An 8:1 gearbox, whose motor may run at 5,000 rpm, drives a robot's tool through a 5GT belt 15 mm wide and a 40-tooth pulley; the tool needs 333 rpm and as much torque as that speed allows, 12 N m at peak in both directions without play. The driving pulley hangs on the gearbox's 28 mm output flange, which has a 12 mm register and six M3 threads on a 20 mm circle, in a hole 44 mm wide. A pressed ring of 28 mm bore and 2 mm thickness guides the belt on the gearbox side; on the free side a disc with a 10 mm spigot, 2 mm long, and one central M4 screw comes off to change the belt. We build 600 a year.

The gearbox gives at most 625 rpm, so the belt may reduce by 625/333 = 1.88. From 40 teeth that means at least 21.3, and 22 is the smallest count that keeps the speed. The torque here is then 12 × 22/40 = 6.6 N m.

A key would have play, so the pulley centres on a 12 mm pilot and is clamped to the flange by six M3. At about 2.2 kN each, with friction of 0.15 on a 10 mm radius, they hold 20 N m. Their heads sit in counterbores 6.5 mm deep in the free end. Between those counterbores and the tooth roots 1.7 mm remain; 20 teeth would leave almost nothing.

It is sawn from toothed 6061 stock, turned and drilled, then hard anodised against belt wear. The length is 20 mm: a 3 mm hub for the pressed ring, then 17 mm of teeth. A 10 mm recess, 2.5 mm deep, centres the removable disc over its M4 thread.

The model, in build123d:

```python
"""J4 pulley. Turned from toothed stock: z = 0 is the face that seats on the gearbox's output flange."""

import collections
import functools
import math
from build123d import *

PITCH = {3: 0.5, 4: 0.7, 5: 0.8, 6: 1, 12: 1, 16: 2, 20: 1.5, 32: 1.5}
CLEAR = {3: 3.4, 4: 4.5, 5: 5.5, 6: 6.6, 8: 9}
COUNTERBORE = {3: 6.5, 4: 8, 5: 10, 6: 11, 16: 25}
DRILL_POINT = 140
LEAD_IN = 0.5
SLIP = 0.03
DOWN = (Align.CENTER, Align.CENTER, Align.MAX)


def tan(degrees):
    return math.tan(math.radians(degrees))


def polar(radius, degrees, x=0):
    return x + radius * math.cos(math.radians(degrees)), radius * math.sin(math.radians(degrees))


def bolt_circle(diameter, count, start=0, x=0):
    return [polar(diameter / 2, start + 360 * k / count, x) for k in range(count)]


Belt = collections.namedtuple("Belt", "pitch pitch_line back tooth tip_r flank_r flank_offset rounding")
GT5 = Belt(5, 0.57, 1.88, 1.93, 1.44, 2.54, 1.03, 0.5)
TOOTH_PLAY = 0.03
J4_TEETH = 22
OUTPUT_REGISTER = 12
OUTPUT_HOLES = bolt_circle(20, 6)
J4_PULLEY_L, J4_HUB_L, J4_HUB_D, J4_RIM_D, J4_PILOT_H, J4_GRIP, FLANGE_TIGHT = 20, 3, 28, 39, 3, 13.5, 0.06
KEEPER_SPIGOT = 10
KEEPER_RECESS = 2.5
KEEPER_THREAD = 9


def half_section(*points):
    """A closed outline of (radius, height) points, to be revolved about z."""
    with BuildSketch(Plane.XZ) as sketch:
        Polygon(*points, align=None)
    return sketch.sketch


def drill_depth(d, thread):
    return thread + 2 * PITCH[d]


@functools.cache
def blind_hole(d, depth, thread_d=0, thread=0):
    """A drilled hole from z = 0 down, with its point; its first part may be wider, tapped or reamed."""
    mouth = [(thread_d / 2, 0), (thread_d / 2, -thread), (d / 2, -thread)] if thread else [(d / 2, 0)]
    with BuildPart() as hole:
        revolve(half_section((0, 0), *mouth, (d / 2, -depth), (0, -depth - d / 2 / tan(DRILL_POINT / 2))), Axis.Z)
    return hole.part


def tapped(d, thread):
    return blind_hole(d - PITCH[d], drill_depth(d, thread), d, thread)


def on_top(points, z):
    return [Pos(x, y, z) for x, y in points]


def tip_radius(belt, teeth):
    return teeth * belt.pitch / math.tau - belt.pitch_line


@functools.cache
def toothed_section(belt, teeth):
    """A timing pulley across its teeth: each groove is the belt's round tooth with a little play, and its edges are rounded."""
    tip, flank_r = tip_radius(belt, teeth), belt.flank_r + TOOTH_PLAY
    nose = Vector(tip - belt.tooth + belt.tip_r, 0)
    flank = nose + Vector(math.sqrt((belt.flank_r - belt.tip_r) ** 2 - belt.flank_offset**2), -belt.flank_offset)
    low, high = flank + (nose - flank).normalized() * flank_r, flank + Vector(polar(flank_r, 70))
    with BuildSketch() as groove:
        with BuildLine():
            RadiusArc(low, high, flank_r)
            Line(high, (high.X, -high.Y))
            RadiusArc((high.X, -high.Y), (low.X, -low.Y), flank_r)
            ThreePointArc((low.X, -low.Y), (tip - belt.tooth - TOOTH_PLAY, 0), low)
        make_face()
    with BuildSketch() as section:
        Circle(tip)
        with PolarLocations(0, teeth):
            add(groove.sketch, mode=Mode.SUBTRACT)
        fillet(section.vertices().filter_by(lambda v: math.hypot(v.X, v.Y) > tip - 1e-3), belt.rounding)
    return section.sketch


pilot, hub, rim, end = (OUTPUT_REGISTER - SLIP) / 2, (J4_HUB_D + FLANGE_TIGHT) / 2, J4_RIM_D / 2, J4_PULLEY_L
with BuildPart() as pulley:
    extrude(toothed_section(GT5, J4_TEETH), end + 1, both=True)
    revolve(half_section((0, -J4_PILOT_H), (pilot - LEAD_IN, -J4_PILOT_H), (pilot, LEAD_IN - J4_PILOT_H), (pilot, 0), (hub, 0), (hub, J4_HUB_L), (rim, J4_HUB_L), (rim, end), (0, end)),
            Axis.Z, mode=Mode.INTERSECT)
    with Locations(*on_top(OUTPUT_HOLES, end)):
        CounterBoreHole(CLEAR[3] / 2, COUNTERBORE[3] / 2, end - J4_GRIP)
    with Locations((0, 0, end)):
        Cylinder(KEEPER_SPIGOT / 2, KEEPER_RECESS, align=DOWN, mode=Mode.SUBTRACT)
    with Locations((0, 0, end - KEEPER_RECESS)):
        add(tapped(4, KEEPER_THREAD), mode=Mode.SUBTRACT)

result = pulley.part
```
